We need a holder for the depth sensor of an underwater survey robot, ten a year. It hangs from the left arm of a metal deck, beside the round hull.

Measure from the hull's axis and the deck's underside. The deck's arm is 26 mm wide and ends 134 mm out. It has two 3.4 mm holes 127.5 mm out, 7 mm to each side of the arm's middle line. The hull's surface is at 100 mm radius and begins 26 mm below the deck.

The sensor is a potted cylinder, 10 mm across and 14 mm long. It lies level, 43 mm below the deck, with its pressure face toward the hull and its lead leaving outward. Water must reach that face.

Sea water to 20 m. Towing drag is under 1 N, so knocks in handling are what it must survive.

Handling decides this part, so it is a solid leg 24 mm wide and 14 mm thick rather than a thin bracket. Sintered PA12 doesn't corrode and needs no tool for ten pieces.

The top reaches out under the deck's arm as a shelf. Two 2.9 mm tapping screws come down through the deck into pilots 8.5 mm deep, with about 3 mm of nylon left below them.

The leg's inner face stands 102 mm from the axis, 2 mm clear of the hull. The sensor slides in from outside into a 10.2 mm bore and stops against a 3 mm wall. The bore is 0.2 mm wider than the sensor and doesn't grip it, so the sensor is glued in round its side, with no glue on its pressure face. A 4 mm hole through that wall lets the water at its face. About 3 mm of the sensor stays outside, where the lead can bend away. The leg runs on to 66 mm below the deck and tapers at its foot.

CAD program (FreeCAD, mm):

```python
"""Sensor leg."""

import FreeCAD as App
import Part
from FreeCAD import Vector

SIDES = (1, -1)  # the two sides of the arm's middle line, along y
DOWN = Vector(0, 0, -1)
OUT = Vector(1, 0, 0)
IN = Vector(-1, 0, 0)
TAPPING_PILOT = 2.3  # for 2.9 tapping screws

DECK_ARMS = (-134, 120)
LEG_SPOTS, LEG_X, LEG_H, LEG_W, DEPTH_SENSOR_DROP = [(-127.5, s * 7) for s in SIDES], (-116, -102), 66, 24, 43


def rod(at, way, d, length):
    return Part.makeCylinder(d / 2, length, Vector(*at), way)


def make_sensor_leg():
    """Origin: on the hull's axis, at the deck's underside."""
    x0, x1 = LEG_X
    points = [(DECK_ARMS[0] + 1, 0), (x1, 0), (x1, -LEG_H), (x0 + 5, -LEG_H), (x0, -DEPTH_SENSOR_DROP - 7), (x0, -16), (DECK_ARMS[0] + 2, -10)]
    outline = Part.makePolygon([Vector(x, -LEG_W / 2, z) for x, z in points + points[:1]])
    leg = Part.Face(outline).extrude(Vector(0, LEG_W, 0))
    leg = leg.makeFillet(1.5, [e for e in leg.Edges if e.BoundBox.YLength > LEG_W / 2])

    cutters = [
        rod((x0, 0, -DEPTH_SENSOR_DROP), OUT, 10.2, x1 - x0 - 3),
        rod((x1, 0, -DEPTH_SENSOR_DROP), IN, 4, 4),
    ]
    cutters += [rod((x, y, 0), DOWN, TAPPING_PILOT, 8.5) for x, y in LEG_SPOTS]
    for cutter in cutters:
        leg = leg.cut(cutter)
    return leg


result = make_sensor_leg()
Part.show(result)
```
